Holds nine terminals of a three-phase motor apart from each other and from an earthed metal box. Datum: the board's centre, seen from the front.
- Terminals: M4 brass hex-head screws fitted from behind, heads 7 mm across flats and 2.8 mm high. They must not turn when their nuts are tightened.
- Links: 8 mm wide, with holes 16 mm apart; they join terminals up, down or across. Three rows of three; the supply comes to the bottom row.
- Fixing: two M4 threaded stands at x ±32, y -6.
- Room: 40 mm to either side, 28 mm up and down. An earth screw at (32, -23.5) needs 6 mm round its axis.
- 460 V at 0.38 A, or 230 V at 0.76 A; warm air.
- 6,000 a year.

The board must insulate at 460 V and not soften beside a hot motor, so it is bakelite, compression moulded. The mould parts at the back. All outer sides have 2° draft, the pockets 1° and the holes 0.8°.

The links set the 16 mm grid, which leaves 8 mm between neighbouring links. That puts nine terminals on a 48 mm square. Two ears, 10 mm wide, reach out to the stands and stay well clear of the earth screw.

At 7 mm thick the board can sink each screw head in a hexagonal pocket, 7.3 mm across flats and 4 mm deep. The pocket stops the head from turning and leaves it 1.2 mm below the back face, away from the box. Three millimetres of bakelite remain in front of it.

Two barriers, 7 mm high, part the three supply terminals, where a loose strand could bridge two phases. The upper rows have none, so links can lie across them.

The part in FreeCAD (millimetres):

```python
"""Terminal board. Nine studs, a column for each phase; barriers part the three that take the supply."""

import math

import FreeCAD as App
import Part
from FreeCAD import Vector

M4_CLEAR = 4.5
HEX_R = 3.5
CAST_DRAFT = 2
BOARD_PITCH = 64
BOARD_EAR_Y = -6
BOARD_SIDE, BOARD_T, STUD_PITCH, STUD_SEAT, BARRIER_L, BARRIER_T, BARRIER_H = 48, 7, 16, 4, 16, 2, 7
LINK_HOLE = 4.3
BOARD_SCREWS = [(side * BOARD_PITCH / 2, BOARD_EAR_Y) for side in (-1, 1)]
PHASES = (-STUD_PITCH, 0, STUD_PITCH)
STUDS = [(x, y) for y in PHASES for x in PHASES]

EAR_R = 5
CORNER_R = 3
HALF = BOARD_SIDE / 2


def line(a, b):
    return Part.LineSegment(a, b).toShape()


def arc(a, b, c):
    return Part.Arc(a, b, c).toShape()


def plate_end(side, inset, z):
    """Outline of the plate beyond the ears, drawn in by inset on its outer sides."""
    y = BOARD_EAR_Y + side * EAR_R
    w = HALF - inset
    c = HALF - CORNER_R
    m = c + (CORNER_R - inset) * math.sqrt(0.5)
    p = [Vector(px, py, z) for px, py in (
        (-w, y), (-w, side * c), (-m, side * m), (-c, side * w),
        (c, side * w), (m, side * m), (w, side * c), (w, y))]
    return Part.Wire([
        line(p[0], p[1]), arc(p[1], p[2], p[3]), line(p[3], p[4]),
        arc(p[4], p[5], p[6]), line(p[6], p[7]), line(p[7], p[0])])


def ear(side, inset, z):
    """Outline of one ear, from the side of the plate outwards."""
    r = EAR_R - inset
    x = BOARD_PITCH / 2
    p = [Vector(side * px, BOARD_EAR_Y + py, z) for px, py in (
        (HALF, -r), (x, -r), (x + r, 0), (x, r), (HALF, r))]
    return Part.Wire([
        line(p[0], p[1]), arc(p[1], p[2], p[3]), line(p[3], p[4]), line(p[4], p[0])])


def barrier(x, y, inset, z):
    r = BARRIER_T / 2 - inset
    c = (BARRIER_L - BARRIER_T) / 2
    p = [Vector(x + px, y + py, z) for px, py in (
        (r, -c), (r, c), (0, c + r), (-r, c), (-r, -c), (0, -c - r))]
    return Part.Wire([
        line(p[0], p[1]), arc(p[1], p[2], p[3]), line(p[3], p[4]), arc(p[4], p[5], p[0])])


def hexagon(x, y, flat_r, z):
    r = flat_r / math.cos(math.radians(30))
    points = [Vector(x + r * math.cos(math.radians(60 * i)),
                     y + r * math.sin(math.radians(60 * i)), z) for i in range(6)]
    return Part.makePolygon(points + points[:1])


def loft(bottom, top):
    return Part.makeLoft([bottom, top], True, True)


# Plate: the band between the ears, with the draft running round the inner corners
inset = BOARD_T * math.tan(math.radians(CAST_DRAFT))
band = Part.makeBox(BOARD_SIDE, 2 * EAR_R, BOARD_T, Vector(-HALF, BOARD_EAR_Y - EAR_R, 0))
for x in (-HALF, HALF):
    for y in (BOARD_EAR_Y - EAR_R, BOARD_EAR_Y + EAR_R):
        band = band.cut(Part.makeCone(0, inset, BOARD_T, Vector(x, y, 0)))

parts = []
for side in (-1, 1):
    parts.append(loft(plate_end(side, 0, 0), plate_end(side, inset, BOARD_T)))
    parts.append(loft(ear(side, 0, 0), ear(side, inset, BOARD_T)))

# Barriers
inset = BARRIER_H * math.tan(math.radians(CAST_DRAFT))
for side in (-1, 1):
    x, y = side * STUD_PITCH / 2, (BARRIER_L - BOARD_SIDE) / 2 + 1
    parts.append(loft(barrier(x, y, 0, BOARD_T), barrier(x, y, inset, BOARD_T + BARRIER_H)))

board = band.multiFuse(parts).removeSplitter()

# holds a stud's head against turning
flat_r = HEX_R + 0.15
inset = STUD_SEAT * math.tan(math.radians(1))
board = board.cut([
    loft(hexagon(x, y, flat_r, 0), hexagon(x, y, flat_r - inset, STUD_SEAT)) for x, y in STUDS])

board = board.cut([
    Part.makeCone(LINK_HOLE / 2, M4_CLEAR / 2, BOARD_T, Vector(x, y, 0)) for x, y in STUDS + BOARD_SCREWS])

result = board.removeSplitter()
Part.show(result)
```
